- Turns with a servo's shaft and lifts the hook of a flush valve's pull rod.
- Datum: the shaft's axis and end face, with the lever level.
- Shaft: 24-tooth spline, 5.8 mm over the teeth and 5.2 at the roots. The servo's boss begins 3.6 mm behind the end face. A 2.6 x 8 screw enters the shaft's end.
- Hook: 4 mm thick, parallel to the shaft, 53.5 mm from the axis. At rest its underside is 21.1 mm below the axis.
- Turning 35 degrees up must raise the hook by 30 mm. By hand the hook must rise 30 mm with the lever still.
- A fixed stop meets the arm's upper edge at 37.5 degrees, 18 mm from the axis.
- Load: 3 N at the hook; 0.36 N m when the servo stalls.
- Damp air with chlorine. 10,000 a year.

A hook that must rise alone calls for a slot. It is 40.8 mm long inside, which leaves 35 mm free above the resting hook. Turning 35 degrees lifts the hook by 33 mm, after 1.5 mm of lost motion.

ABS is chosen because chlorine attacks acetal. Moulding forms the fine spline at no extra step. About 2.3 mm of full spline carries the stall: 360 N mm / 2.75 mm is 131 N on 24 flanks 0.3 mm high, or 8 MPa. A 9.5 mm collar gives this length and ends 0.6 mm before the servo's boss. In front, 1.5 mm of plastic remains for the screw to clamp.

The lever is 3.2 mm thick, with a recess 0.8 mm deep inside a 1.2 mm rim. Its arm is about 12 mm wide at the hub, where the stall bends it to 5 MPa. That is far below ABS's yield of about 40.

CAD program (CadQuery, mm):

```python
"""Lever. The origin is on the shaft's axis, 14.2 mm behind its end face. Z runs out toward that face, Y up, and the hook lies toward -X."""

import math
import cadquery as cq

SPLINE_TEETH, SPLINE_D, SPLINE_ROOT = 24, 5.8, 5.2  # Hitec 24-tooth spline
SPLINE_END = 14.2
LEVER_BACK, LEVER_THICK = 12.5, 3.2
HUB_R, ARM_END_HALF = 6, 5.3
COLLAR_D, COLLAR_START = 9.5, 11.2
LOOP_REACH, LOOP_DROP = 53.5, 2.2
LOOP_SPAN, LOOP_BOW = 35.4, 75
LOOP_R, SLOT_R = 8, 2.7
RIM, RECESS, RECESS_START = 1.2, 0.8, 5
HORN_SCREW_D = 2.6
LEVER_FRONT = LEVER_BACK + LEVER_THICK


def level(z):
    return cq.Workplane("XY", origin=(0, 0, z))


def spline():
    """The section of the servo's toothed shaft."""
    step = 2 * math.pi / SPLINE_TEETH
    flanks = ((SPLINE_ROOT, -0.42), (SPLINE_D, -0.14), (SPLINE_D, 0.14), (SPLINE_ROOT, 0.42))
    return [
        (d / 2 * math.cos((k + part) * step), d / 2 * math.sin((k + part) * step))
        for k in range(SPLINE_TEETH)
        for d, part in flanks
    ]


def loop(z, thick, radius):
    """The lever's loop at that distance from the line of its slot: straight toward the hub, bowed away from it."""
    half = LOOP_SPAN / 2
    run = math.sqrt(LOOP_BOW**2 - half**2)
    hub = run - LOOP_REACH
    top, bottom = half - LOOP_DROP, -half - LOOP_DROP
    near = radius - LOOP_REACH
    far = -LOOP_REACH - radius * run / LOOP_BOW
    rise = radius * half / LOOP_BOW
    return (
        level(z)
        .moveTo(near, bottom)
        .lineTo(near, top)
        .threePointArc((-LOOP_REACH, top + radius), (far, top + rise))
        .threePointArc((hub - LOOP_BOW - radius, -LOOP_DROP), (far, bottom - rise))
        .threePointArc((-LOOP_REACH, bottom - radius), (near, bottom))
        .close()
        .extrude(thick)
    )


def lever_outline(z, thick, inset=0):
    """The whole lever, or with an inset the recess inside its rim."""
    joint = LOOP_R - LOOP_REACH
    half = lambda x: HUB_R + (ARM_END_HALF - HUB_R) * x / joint - inset
    start, end = -RECESS_START if inset else 0, joint - RIM - 1
    arm = (
        level(z)
        .polyline([(end, -half(end)), (start, -half(start)), (start, half(start)), (end, half(end))])
        .close()
        .extrude(thick)
    )
    body = (
        loop(z, thick, LOOP_R - inset)
        .union(arm)
        .edges("|Z")
        .filter(lambda e: abs(e.Center().x - joint + inset) < 0.01 and abs(e.Center().y) < HUB_R)
        .fillet(0.8 + inset)
    )
    if not inset:
        body = body.union(level(z).circle(HUB_R).extrude(thick))
    return body.cut(loop(z, thick, SLOT_R + inset))


lever = lever_outline(LEVER_BACK, LEVER_THICK).faces("<Z or >Z").edges().fillet(0.25)
lever = lever.cut(lever_outline(LEVER_FRONT - RECESS, RECESS, RIM))
lever = lever.faces("|Z").faces("<Z[1]").edges().fillet(0.4)

# The back is flat, with a splined collar
lever = lever.union(level(COLLAR_START).circle(COLLAR_D / 2).extrude(LEVER_BACK - COLLAR_START))
lever = lever.cut(level(COLLAR_START).polyline(spline()).close().extrude(SPLINE_END - COLLAR_START))
lead_in = cq.Solid.makeCone(SPLINE_D / 2 + 0.3, SPLINE_ROOT / 2 - 0.1, 0.7, pnt=cq.Vector(0, 0, COLLAR_START))
lever = lever.cut(cq.Workplane(obj=lead_in))
lever = lever.cut(level(COLLAR_START).circle(HORN_SCREW_D / 2 + 0.1).extrude(LEVER_FRONT - COLLAR_START))

result = lever
```
